This small clamp keeps a paint roller on its axle, a plated 8 mm steel rod with a 5 mm chamfered nose. It must stand still on the rod while its chamber turns round it, and let go at a pull of 20 to 60 N. Measured from the chamber's floor, the room is 13 mm across and 8 mm deep, of which about 1 mm must stay free as the roller's end float. The rod enters through an 8.35 mm hole in the floor. At 8 mm stands a fixed tubular stop, 8.7 mm inside and 11.1 mm outside, which backs the clamp as the rod is pushed in with at most 150 N. An open steel ring, 4 mm wide, 0.6 mm thick and 9.4 mm in bore, is pressed round the clamp to supply most of the squeeze; it needs a seat. Some paint and water get in. 300,000 a year.

I mould a slit bush in acetal, which slides well on steel and in the chamber. Acetal relaxes under lasting strain, so the steel ring supplies most of the squeeze and the bush passes it on.

It is 7 mm long, which leaves the 1 mm of float. The bore is 7.6 mm, so the rod spreads it by 0.4 mm, and the wall is 1 mm, thin enough to follow the ring.

The outside is 9.6 mm, 0.2 mm over the ring's bore, so the ring stays on when the rod is out. The slit is 1.2 mm wide and narrows to about 1 mm. Pinched shut, it takes 0.3 mm off the diameter, and the ring passes over.

A collar of 11.5 × 1.5 mm at the floor's end seats the ring and takes the push when the roller is pulled off. Inside it the bore opens to 8.4 mm with a 13 degree ramp, which the rod's nose enters freely and the full diameter then climbs.

CAD program (FreeCAD, mm):

```python
"""Clamp sleeve. A slit bush, drawn free. Its collar seats the spring and has the ramp that the axle's tip climbs"""

import math

import FreeCAD as App
import Part
from FreeCAD import Vector

WIRE_D = 8
DRAFT = 0.01  # slope of moulded walls
CLAMP_GRIP, CLAMP_WALL, CLAMP_L = 0.4, 1, 7  # the grip is what the axle spreads it by, on diameter
COLLAR_D, COLLAR_L, SLIT = 11.5, 1.5, 1.2
CLAMP_D = WIRE_D - CLAMP_GRIP + 2 * CLAMP_WALL

bore, lean = CLAMP_D / 2 - CLAMP_WALL, (CLAMP_L - COLLAR_L) * DRAFT
slit_top = SLIT / 2 - CLAMP_L * math.tan(math.radians(1))
slit = Part.Face(Part.makePolygon([
    Vector(0, -SLIT / 2, 0), Vector(0, SLIT / 2, 0),
    Vector(0, slit_top, CLAMP_L), Vector(0, -slit_top, CLAMP_L),
    Vector(0, -SLIT / 2, 0),
])).extrude(Vector(COLLAR_D, 0, 0))

profile = [
    (bore + CLAMP_GRIP, 0), (COLLAR_D / 2, 0), (COLLAR_D / 2, COLLAR_L), (CLAMP_D / 2 + lean, COLLAR_L), (CLAMP_D / 2, CLAMP_L),
    (bore, CLAMP_L), (bore + lean, COLLAR_L),
]
points = [Vector(x, 0, z) for x, z in profile]
clamp = (
    Part.Face(Part.makePolygon(points + points[:1]))
    .revolve(Vector(0, 0, 0), Vector(0, 0, 1), 360)
    .cut(slit)
)

result = clamp
Part.show(result)
```
